Users of our welding robot often add a hose of their own along the upper arm, up to 28 mm thick. It needs a fixed guide on the arm's outer face. The arm offers a flat machined pad, 88 mm across the arm and 100 mm along it, with its corners rounded to 12 mm. Two M6 threads, 10 mm deep, lie on its cross centreline, 31 mm to either side of the middle. The hose runs lengthwise over the middle of the pad and must be free to slide as the arm moves. Reckon with a 300 N tug if it snags. Hands and cables brush past the outside, and there is some spatter. One per robot, 300 robots a year.

I make a bridge that the hose passes under, as long and wide as the pad: 100 × 88 mm, and 52 mm high. It is milled from 6061-T6, since 300 a year don't pay for a mould and a tug of 300 N is little for two M6 screws.

The way for the hose is 36 mm wide and 30 mm high, open to the pad, with 7 mm radii in its upper corners. A 28 mm hose slides in it freely. Sharp mouths would chafe it, so their edges have a radius of 3 mm.

The screws go down through a foot 12 mm thick. Above it, notches 14 mm wide are open to the sides, so the 10 mm heads and the key are easy to reach. They leave 6 mm of wall beside the hose. Outside, the flanks lean inward to 14 mm radii at the top, and both ends are rounded to 12 mm, up the corners and over the top, so a cable that is drawn over the top slides off. Inside this rounding the ends stand square, 40 mm high, and a cable thinner than 14 mm can slip into a notch. A loose cable that lies lower can still catch there, and must be tied back.

The ends' 12 mm is also the radius of the pad's corners: a foot with square corners would stand 5 mm out past them. Sharp edges round the notches and under the foot could cut a hand, so they are broken by a radius of 0.5 mm.

CAD program (build123d, mm):

```python
"""Hose clamp. A bridge on the upper arm under which a dress hose can be led; its foot lies on z = 0."""

import math
from typing import NamedTuple
from build123d import *

X, Y, Z = Vector(1, 0, 0), Vector(0, 1, 0), Vector(0, 0, 1)
STOCK = 3  # counterbores and tapped through holes are cut from this far above the face
LEAD_IN = 0.5
EDGE_BREAK = 0.5  # on cut edges that a hand meets
PITCH = {3: 0.5, 4: 0.7, 5: 0.8, 6: 1, 8: 1.25, 10: 1.5, 12: 1.75, 16: 2}
CLEAR = {3: 3.4, 4: 4.5, 5: 5.5, 6: 6.6, 8: 9, 10: 11, 12: 13.5, 16: 17}


class Holes(NamedTuple):
    """A pattern of like holes. kind: drill, tap, ream, seat (flat-bottomed, with a lead-in) or recess (without one)."""
    spots: list
    out: Vector
    d: float
    depth: float
    kind: str = "drill"
    through: bool = False
    counterbore: tuple = ()
    countersink: float = 0
    fine: float = 0
    lead: float = LEAD_IN
    point: float = 140

    @property
    def pitch(self):
        return self.fine or PITCH[self.d]

    @property
    def core(self):
        return round(self.d - (self.pitch - 0.01 if self.kind == "tap" else 0.2), 1)

    @property
    def drilled(self):
        return self.depth + (2.5 * self.pitch if self.kind == "tap" else 1)


def clearance(spots, out, m, depth, **head):
    return Holes(spots, out, CLEAR[m], depth, through=True, **head)


def frame(at, out, across=None):
    """A plane whose z is out; its x is the product's x, or y where out runs along x."""
    return Plane(Vector(at), across or (Y if abs(out.X) > 0.9 else X), out)


def side(y, at=(0, 0, 0)):
    """The plane across y on which outlines are drawn as (x, z)."""
    return Plane(Vector(at) + Y * y, X, -Y)


def rectangle_of(centre, size):
    return [(centre[0] + i * size[0] / 2, centre[1] + j * size[1] / 2) for i, j in ((-1, -1), (1, -1), (1, 1), (-1, 1))]


def rounded_box(centre, size, r):
    return [(u, v, r) for u, v in rectangle_of(centre, size)]


CLAMP_SIZE = (88, 100, 52)
CLAMP_BOLTS = 62


def corner_arcs(corners, inset=0.0, least=0.5):
    """Each corner (u, v, radius) of an outline that is set in by inset: where its arc starts, passes and ends."""
    points = [Vector(u, v) for u, v, _ in corners]
    turning = math.copysign(1, sum(a.cross(b).Z for a, b in zip(points, points[1:] + points[:1])))
    arcs = []
    for before, at, after, (*_, r) in zip(points[-1:] + points, points, points[1:] + points[:1], corners):
        a, b = (at - before).normalized(), (after - at).normalized()
        bend = math.atan2(a.cross(b).Z, a.dot(b))
        at = at + Z.cross(a + b) * (turning * inset / (1 + a.dot(b)))
        r = max(r - inset * turning * math.copysign(1, bend), least) if r else 0
        reach = r * math.tan(abs(bend) / 2)
        arcs.append((at - a * reach, at + (b - a).normalized() * (r / math.cos(bend / 2) - r), at + b * reach))
    return arcs


def rim(corners, inset=0.0):
    arcs, edges = corner_arcs(corners, inset), []
    for (start, middle, end), following in zip(arcs, arcs[1:] + arcs[:1]):
        if (end - start).length > 1e-6:
            edges.append(Edge.make_three_point_arc(start, middle, end))
        if (following[0] - end).length > 1e-6:
            edges.append(Edge.make_line(end, following[0]))
    return Wire(edges)


def outline(corners, plane=Plane.XY, inset=0.0):
    """The sketch of an outline of straights and arcs."""
    face = Face(rim(corners, inset))
    return plane * (face if face.normal_at().Z > 0 else -face)


def turned(profile, plane=Plane.XY):
    """(radius, height) revolved about the plane's z."""
    return plane * Solid.revolve(Face(Wire.make_polygon([(r, 0, z) for r, z in profile])), 360, Axis.Z)


def hole_profile(h):
    r = h.d / 2
    if h.kind == "seat":
        mouth = [(r + h.lead, 0), (r, -h.lead)]
    elif h.counterbore:
        mouth = [(h.counterbore[0] / 2, STOCK), (h.counterbore[0] / 2, -h.counterbore[1]), (r, -h.counterbore[1])]
    elif h.countersink:
        mouth = [(h.countersink / 2, 0), (r, r - h.countersink / 2)]
    else:
        mouth = [(r, STOCK * (h.kind == "tap" and h.through))]
    point = math.tan(math.radians(90 - h.point / 2))
    if h.through:
        bottom = [(r, -h.depth - 2), (0, -h.depth - 2)]
    elif h.kind == "tap":
        bottom = [(r, -h.depth), (h.core / 2, -h.depth), (h.core / 2, -h.drilled), (0, -h.drilled - point * h.core / 2)]
    elif h.kind == "ream":
        bottom = [(r, 0.5 - h.drilled), (h.core / 2, 0.5 - h.drilled), (h.core / 2, -h.drilled), (0, -h.drilled - point * h.core / 2)]
    elif h.kind in ("seat", "recess"):
        bottom = [(r, -h.depth), (0, -h.depth)]
    else:
        bottom = [(r, -h.drilled), (0, -h.drilled - point * r)]
    return [(0, mouth[0][1]), *mouth, *bottom]


def drill(*patterns):
    """Cuts hole patterns into the part that is being built."""
    for h in patterns:
        with Locations(*[frame(p, h.out).location for p in h.spots]):
            add(turned(hole_profile(h)), mode=Mode.SUBTRACT)


def skim(corners, plane, height=12):
    """Cuts away an outline, from its plane up to that height."""
    extrude(outline(corners, plane), height, mode=Mode.SUBTRACT)


CLAMP_ARCH = [(-44, 0, 0), (44, 0, 0), (44, 18, 14), (28, CLAMP_SIZE[2], 14), (-28, CLAMP_SIZE[2], 14), (-44, 18, 14)]  # its radii are larger than the ends' rounding, which runs over them
CLAMP_WAY, END_ROUND, MOUTH_ROUND = (36, 30), 12, 3  # the ends are rounded like the pad's corners
CLAMP_FOOT, CLAMP_NOTCHES = 12, [rounded_box((i * (CLAMP_BOLTS / 2 + 10), 0), (34, 14), 7) for i in (-1, 1)]  # open notches for the screws' heads
CLAMP_HOLES = clearance([Vector(i * CLAMP_BOLTS / 2, 0, CLAMP_FOOT) for i in (-1, 1)], Z, 6, CLAMP_FOOT)


def edges_across(z):
    """The edges along x at that height; a fillet runs on from them round every smooth corner."""
    return clamp.edges().filter_by(Axis.X).filter_by(lambda edge: abs(edge.center().Z - z) < 0.01)


width, length, height = CLAMP_SIZE
with BuildPart() as clamp:
    extrude(outline(CLAMP_ARCH, side(length / 2)), length)
    fillet(edges_across(height), END_ROUND)
    skim(rounded_box((0, CLAMP_WAY[1] / 2 - 5), (CLAMP_WAY[0], CLAMP_WAY[1] + 10), 7), side(length / 2), length)
    fillet(edges_across(CLAMP_WAY[1]), MOUTH_ROUND)
    for notch in CLAMP_NOTCHES:
        skim(notch, Plane.XY.offset(CLAMP_FOOT), height)
    # The rims of the notches and of the foot, from their edges on the upright sides
    fillet(clamp.edges().filter_by(lambda edge: abs(edge.center().X) > width / 2 - 0.01 and abs(edge.center().Y) < 8), EDGE_BREAK)
    drill(CLAMP_HOLES)

result = clamp.part
```
